Please design the partition between the two supply bays at the rear of a router shell. It keeps their air apart, guides the supplies on their way in and props the cover. Datum: middle of the shell's lower front edge; x right, y back, z up, mm.

It reaches from a bulkhead whose rear face is at y 331.2 to a rear post with its inner face at y 459.8. A circuit board stands across its path, with its rear face at y 340.4 and its top at z 44. Floor z 1.2, cover z 86.8. The supplies' sides pass at x ±6.8 and want 0.8 of play.

2.4 mm rivets: cover x 0, y 336/410; post's top x 0, y 435/452; floor x 0, y 365/430; post's face x 0.5, z 28/52. The post's nuts, 6.3 across, sit at z 20 and 60, and its foot covers the floor behind y 446.

With the shell on its side, a 2 kg supply leans on it. We build 3,000 a year.

Both supplies need a guiding face, at x -6 and x +6, from one sheet. A channel gives that: a web at x -6 guides the left supply, and 12 mm flanges at top and bottom reach across to x +6. The foot ends in a lip 6 mm high, which guides the right supply with a smooth face instead of a cut edge.

It is punched and folded from 1.2 mm galvanised sheet. A 2 kg supply leaning on the web, 20 N across a height of 85.6 mm, bends it to under 20 MPa.

The web starts 2 mm behind the circuit board, but above z 45.5 it runs on over the board to 0.3 mm from the bulkhead, so little air crosses between the bays.

At the rear, a tab from z 24 to 56 backs the post and takes its two rivets; it just fits between the nuts. The foot stops at y 444, ahead of the post's own foot.

The part in CadQuery (millimetres):

```python
"""Divider. A channel that parts the supply bays and their air, up to the midplane and over it to the bulkhead."""

import cadquery as cq

D = 461
H = 88
T, R = 1.2, 1  # sheet, inner bend radius
BEND = T + R  # room that a bend takes
ROOF = H - T  # underside of the cover
RELIEF = 1.5
RIVET_HOLE = 2.5
DIVIDER_RIVETS, POST_RIVETS = [(0, 336), (0, 410)], [(0, 435), (0, 452)]
TAB_RIVETS = [(0.5, 28), (0.5, 52)]
FOOT_RIVETS = [(0, 365), (0, 430)]
BULK_Y = 330
MID_H = 40
MID_T = 2.4
MID_Z = 24
MID_STANDOFF = 8
MID_Y = BULK_Y + MID_STANDOFF
DIVIDER_W = 12
PLAY = 0.3
DIVIDER_LIP = 6

web, nose, end = T - DIVIDER_W / 2, BULK_Y + T + PLAY, D - T - BEND
toe, heel = MID_Y + MID_T + 2, POST_RIVETS[1][1] - 8
side = DIVIDER_W / 2
step = MID_Z + MID_H / 2 + RELIEF  # the web's lower edge over the midplane

# upper web and top flange
upper = (
    cq.Workplane("XZ", origin=(0, end, 0))
    .moveTo(web - T, step)
    .lineTo(web - T, ROOF - BEND)
    .tangentArcPoint((BEND, BEND))
    .lineTo(side, ROOF)
    .lineTo(side, ROOF - T)
    .lineTo(web + R, ROOF - T)
    .tangentArcPoint((-R, -R))
    .lineTo(web, step)
    .close()
    .extrude(end - nose)
)

# lower web behind the midplane
lower = cq.Workplane("XY", origin=(web - T, toe, T + BEND)).box(
    T, end - toe, step - T - BEND, centered=False
)

# foot, with a lip that guides the right supply
foot = (
    cq.Workplane("XZ", origin=(0, heel, 0))
    .moveTo(web, step)
    .lineTo(web, T + BEND)
    .tangentArcPoint((R, -R))
    .lineTo(side - BEND, 2 * T)
    .tangentArcPoint((R, R))
    .lineTo(side - T, T + DIVIDER_LIP)
    .lineTo(side, T + DIVIDER_LIP)
    .lineTo(side, T + BEND)
    .tangentArcPoint((-BEND, -BEND))
    .lineTo(web + R, T)
    .tangentArcPoint((-BEND, BEND))
    .lineTo(web - T, step)
    .close()
    .extrude(heel - toe)
)

# tab that backs the post between its nuts
(_, low), (_, high) = TAB_RIVETS
tab = (
    cq.Workplane("XY", origin=(0, 0, low - 4))
    .moveTo(web - T, heel)
    .lineTo(web - T, end)
    .tangentArcPoint((BEND, BEND))
    .lineTo(side, D - T)
    .lineTo(side, D - 2 * T)
    .lineTo(web + R, D - 2 * T)
    .tangentArcPoint((-R, -R))
    .lineTo(web, heel)
    .close()
    .extrude(high - low + 8)
)

# rivet holes
roof_holes = (
    cq.Workplane("XY", origin=(0, 0, ROOF - T))
    .pushPoints(DIVIDER_RIVETS + POST_RIVETS)
    .circle(RIVET_HOLE / 2)
    .extrude(T)
)
foot_holes = (
    cq.Workplane("XY", origin=(0, 0, T))
    .pushPoints(FOOT_RIVETS)
    .circle(RIVET_HOLE / 2)
    .extrude(T)
)
tab_holes = (
    cq.Workplane("XZ", origin=(0, D - T, 0))
    .pushPoints(TAB_RIVETS)
    .circle(RIVET_HOLE / 2)
    .extrude(T)
)

divider = (
    upper.union(lower)
    .union(foot)
    .union(tab)
    .cut(roof_holes)
    .cut(foot_holes)
    .cut(tab_holes)
)

result = divider
```
